Hang a 20 g tilting camera ball under a toy drone, so that a child can slide it on and off. Datum: the ball's centre, x forward, y along the tilt axis, z up.

- The belly is at z = 38.25. Two hooks hang from it, centred 6.4 mm either side of y = -7, each about 3 mm wide, 3.2 mm deep and running from x = -17 to 3.7. Between and above their ledges is a way for a wedge 13 mm wide at the rear and 1.5 mm thick, tapering 0.55° a side. The camera slides in rearward.
- A sprung catch, 10 mm wide, bears on a front edge at x = 5 and lets go at about 10 N.
- The ball has a radius of 21.5 mm, and a 9.3 mm pivot bore on its +y side that ends at y = 22.5.
- Inside, a fixed servo turns the ball by reacting on this part: spline of 20 teeth, 3.8 mm over tips and 3.4 mm at roots, y = 17.9 to 21.1, stall torque 20 mN m.
- The other pivot's bracket screws on at y = -19.1, with 1.7 mm screws at x = -2.1, z = 24.8 and 29.2.
- 50,000 a year.

The arm runs along the top of the ball and down its +y side to the tilt axis, in bars 10 mm deep. It is moulded in ABS and cored from behind, which keeps it light and the side bar's walls at 1.2 to 1.8 mm. Its walls are not even throughout: it is 4.7 mm thick between the hollow at the axis and the bar's core, 4 mm at the far end of the top bar, and 4.2 mm in the lug below that end, over the upper screw hole, where ABS will sink. Before the tool is cut, the side bar's core must run down to z = 5.6 instead of 8.6, and the top bar's end needs a pocket 1.6 mm wide from behind. The lug needs one too, from y = -17.9 to -13 and z = 31.1 to 33.4, as far in as x = -1.1, which leaves 1.2 mm over the screw hole. The model below still ends that core at z = 8.6 and lacks both pockets. The drum's front and the collar round the hollow stay about 3.5 mm thick, and may still show slight sinks.

On top is the wedge-shaped shoe, 20.7 mm long. Its taper gives easy entry and a close fit once home. Blind ways beside it take the hooks, and a square front edge gives the catch something definite to hold.

At the axis a 9 mm pivot reaches into the ball. Its end has a serrated socket, 0.05 mm larger than the servo's spline and 3.3 mm deep. Stall torque puts 0.02 / 0.0018 = 11 N on the teeth, about 0.6 N each, which ABS carries. A shallow cone round the pivot takes the ball's side thrust on a small ring. The ball meets it after just over 0.25 mm, and the spline needs more room than that. With the pivot's end at y = 18 and the socket's floor at 21.3 it would have only 0.2 mm, and a knock from the side would land on the servo. So they lie 0.3 mm further from the ball's centre, at y = 18.3 and 21.6, which gives the spline 0.5 mm to go and still leaves 2.8 mm of it in the socket.

The socket and the hollow behind the pivot lie across the mould's opening, so the tool needs two slides. One of them also forms the two screw holes in the lug for the other bracket.

The model, in build123d:

```python
"""Camera arm."""

import math
from build123d import *

DRAFT = 0.7
PILOT = 1.35
SERVO = (8.4, 14.5, 16.2)
SPLINE = (3.8, 3.4, 20)
DRIVE_PIVOT = 9
BRACKET_TOP, BRACKET_DEPTH, BRACKET_LEFT, ARM_INSIDE = 38.2, 10, -19.1, 23
BRACKET = [(BRACKET_LEFT, BRACKET_TOP), (5, BRACKET_TOP), (32, 12), (32, 0), (ARM_INSIDE, 0), (ARM_INSIDE, 11.5), (13, 22.3), (0, 22.3), (0, 29.4), (6, 29.4), (2.5, 32.6), (BRACKET_LEFT, 32.6)]
DRUM, TRUNNION = (15, 22.2, 29.5), [(14.5, 32.2), (11.5, 41)]
CHEEK_SCREW_X, CHEEK_SCREW_Z = -2.1, (24.8, 29.2)
SHOE = (17, 13, 1.5)
SHOE_Y = -7
SHOE_DRAFT, SHOE_FRONT = 0.55, BRACKET_DEPTH / 2 - 1.3  # the hooks run on into the arm, past the camera's weight
HOOK = 1.4
HOOK_REACH = 1.6
CATCH_TONGUE = (11.4, 10, 1.1)
ALONG_X = Location(Plane.YZ)  # local x, y, z lie along y, z, x
ALONG_Y = Location(Plane.ZX)  # local x, y, z lie along z, x, y
CUT = Mode.SUBTRACT


def tan(degrees):
    return math.tan(math.radians(degrees))


def peg(d, root, tip, draft=DRAFT, mode=Mode.ADD):
    """A boss or hole along z: d across at its tip, wider toward its root."""
    radii = (d / 2 + abs(tip - root) * tan(draft), d / 2)[:: 1 if tip > root else -1]
    with Locations((0, 0, (root + tip) / 2)):
        if draft:
            Cone(*radii, abs(tip - root), mode=mode)
        else:
            Cylinder(d / 2, abs(tip - root), mode=mode)


def pilot(mouth, floor, d=PILOT):
    """The hole for a thread-forming screw, d across at half its depth, with its lead-in."""
    peg(d - abs(floor - mouth) * tan(DRAFT), mouth, floor, mode=CUT)
    peg(d, mouth, mouth + math.copysign(0.3, floor - mouth), 40, CUT)


def block(length, width, root, tip, corner=0, edge=0, draft=DRAFT, mode=Mode.ADD):
    """A rib, pad or pocket along z: length by width at its tip, wider toward its root; edge rounds the tip."""
    grow = abs(tip - root) * tan(draft)
    with BuildPart() as pad:
        with BuildSketch(Plane((0, 0, root), x_dir=(1, 0, 0), z_dir=(0, 0, tip - root))):
            if corner:
                RectangleRounded(length + 2 * grow, width + 2 * grow, corner + grow)
            else:
                Rectangle(length + 2 * grow, width + 2 * grow)
        extrude(amount=abs(tip - root), taper=draft)
        if edge:
            fillet(pad.edges().group_by(Axis.Z)[-1 if tip > root else 0], edge)
    add(pad.part, mode=mode)


def shoe(play=0, over=0):
    """The camera's wedge-shaped shoe, about the middle of the arm's top; with play, and room over it, it is its way in the hooks."""
    grow = (SHOE[0] + SHOE_FRONT) * tan(SHOE_DRAFT)
    with BuildPart() as wedge:
        with Locations(ALONG_X), Locations((SHOE_Y, (over - SHOE[2]) / 2 - grow)):
            block(SHOE[1] + 2 * play, SHOE[2] + 2 * play + over, SHOE_FRONT - play, -SHOE[0], draft=SHOE_DRAFT)
    return wedge.part


def spline(play, y0, y1, mode):
    """The servo's serrated spline, or with play its socket."""
    tips, roots, teeth = SPLINE
    with BuildSketch(Plane.ZX.offset(y0)) as section:
        Polygon(*[Vector((d + play) / 2, 0).rotate(Axis.Z, (k + part) * 360 / teeth) for k in range(teeth) for d, part in ((tips, -0.1), (tips, 0.1), (roots, 0.4), (roots, 0.6))], align=None)
    extrude(section.sketch, amount=y1 - y0, mode=mode)


def hook_ways():
    """The blind ways in the arm's top that the belly's two hooks run into, beside and under the shoe."""
    with BuildPart() as ways:
        with Locations(ALONG_X), Locations((SHOE_Y, BRACKET_TOP - 1)), GridLocations(SHOE[1] + HOOK - HOOK_REACH, 0, 2, 1):
            block(HOOK + HOOK_REACH + 0.4, 2 * (SHOE[2] + HOOK - 0.5), -BRACKET_DEPTH, SHOE_FRONT, draft=SHOE_DRAFT)
    return ways.part


half, stub_end = BRACKET_DEPTH / 2, SERVO[1] + 3.8  # the ball meets the pivot's cone before the spline meets its socket's floor
with BuildSketch(Plane.YZ) as profile:
    Polygon(*BRACKET[::-1], align=None)
    fillet([v for v in profile.vertices() if v.X > 1 and v.Y > 1], 1.6)
with BuildPart() as drum:
    peg(DRUM[0], DRUM[1], DRUM[2], 0)
    with BuildSketch(Plane.XZ), Locations((0, (DRUM[1] + DRUM[2]) / 2)):
        high = (DRUM[2] - DRUM[1]) / 2 - 0.02
        Polygon((0, high), (-8, high - 0.15), (-8, 0.15 - high), (0, -high), (8, 0.15 - high), (8, high - 0.15), align=None)
    extrude(amount=DRUM[0], both=True, mode=Mode.INTERSECT)
with BuildPart() as arm:
    extrude(profile.sketch, amount=half, both=True, taper=1)
    chamfer(arm.faces().sort_by(Axis.X)[-1].edges(), 0.6)
    with Locations(ALONG_X), Locations((SHOE_Y, BRACKET_TOP - 0.73)):
        block(CATCH_TONGUE[1], 1.4, 0, half, draft=0.55)  # a square edge for the belly's detent
    add(drum.part)
    with Locations(ALONG_Y):
        peg(TRUNNION[0][0], ARM_INSIDE + 0.1, TRUNNION[0][1], 0)
        peg(DRIVE_PIVOT, ARM_INSIDE + 0.1, ARM_INSIDE - 0.25, 82)  # takes the ball's side thrust
        peg(TRUNNION[1][0], TRUNNION[0][1], TRUNNION[1][1], 0)
        chamfer(arm.edges().group_by(Axis.Y)[-1], 0.5)
        peg(DRIVE_PIVOT, ARM_INSIDE, stub_end, 0)
        peg(TRUNNION[1][0] - 3.8, TRUNNION[1][1], ARM_INSIDE + 1.5, 1, CUT)
    with Locations((half + 0.1, ARM_INSIDE - 0.5, 0)):
        Box(half, TRUNNION[1][1], TRUNNION[0][0], align=(Align.MIN, Align.MIN, Align.CENTER), mode=CUT)  # the trunnion is flat in front
    with Locations(ALONG_X):
        with Locations((BRACKET_LEFT / 2 - 2, 27.8)):
            block(-BRACKET_LEFT - 4.1, 10.4, 0, 2 * CHEEK_SCREW_X)  # lug for the other pivot's bracket
        with Locations((SHOE_Y, BRACKET_TOP - 2.9)), GridLocations(SHOE[1] / 2, 0, 2, 1):
            block(1.2, 3.6, 1 - half, -SHOE[0], draft=SHOE_DRAFT)  # ribs under the shoe
        with Locations((0.5, (DRUM[1] + DRUM[2]) / 2)):
            block(10, 4.8, -DRUM[0], half - 1, corner=1, mode=CUT)  # cored from behind
        with Locations((BRACKET_LEFT + 9.8, 27.8)):
            block(5, 7.6, -half, -1.1, mode=CUT)  # so is the lug, beyond its screws
        with Locations((SHOE_Y, BRACKET_TOP - 3.1)):
            block(SHOE[1] / 2 - 2, 2.2, -half - 0.5, half - 1.5, draft=SHOE_DRAFT, mode=CUT)
        with Locations((BRACKET_LEFT + 6.2, BRACKET_TOP - 1.7)):
            block(1.1, 3, half + 0.5, half - 0.5, draft=2, mode=CUT)  # nick in the top bar
    add(hook_ways(), mode=CUT)
    add(Pos(0, 0, BRACKET_TOP) * shoe())
    with BuildSketch(Plane.YZ.offset(-half - 0.5)):
        Polygon((4.3, 36.4), (3.7, 33.8), (8.4, 29.6), (8.4, 24), (13.8, 24), (24.6, 12.2), (24.6, 8.6), (30.4, 8.6), (30.4, 11.3), align=None)
    extrude(amount=BRACKET_DEPTH - 0.7, taper=0.6, dir=(1, 0, 0), mode=CUT)
    spline(0.05, stub_end, stub_end + 3.3, CUT)
    with Locations(ALONG_Y):
        peg(SPLINE[1] - 0.1, stub_end, stub_end + 0.4, 45, CUT)
        with Locations(*[(z, CHEEK_SCREW_X) for z in CHEEK_SCREW_Z]):
            pilot(BRACKET_LEFT, BRACKET_LEFT + 5.5)

result = arm.part
```
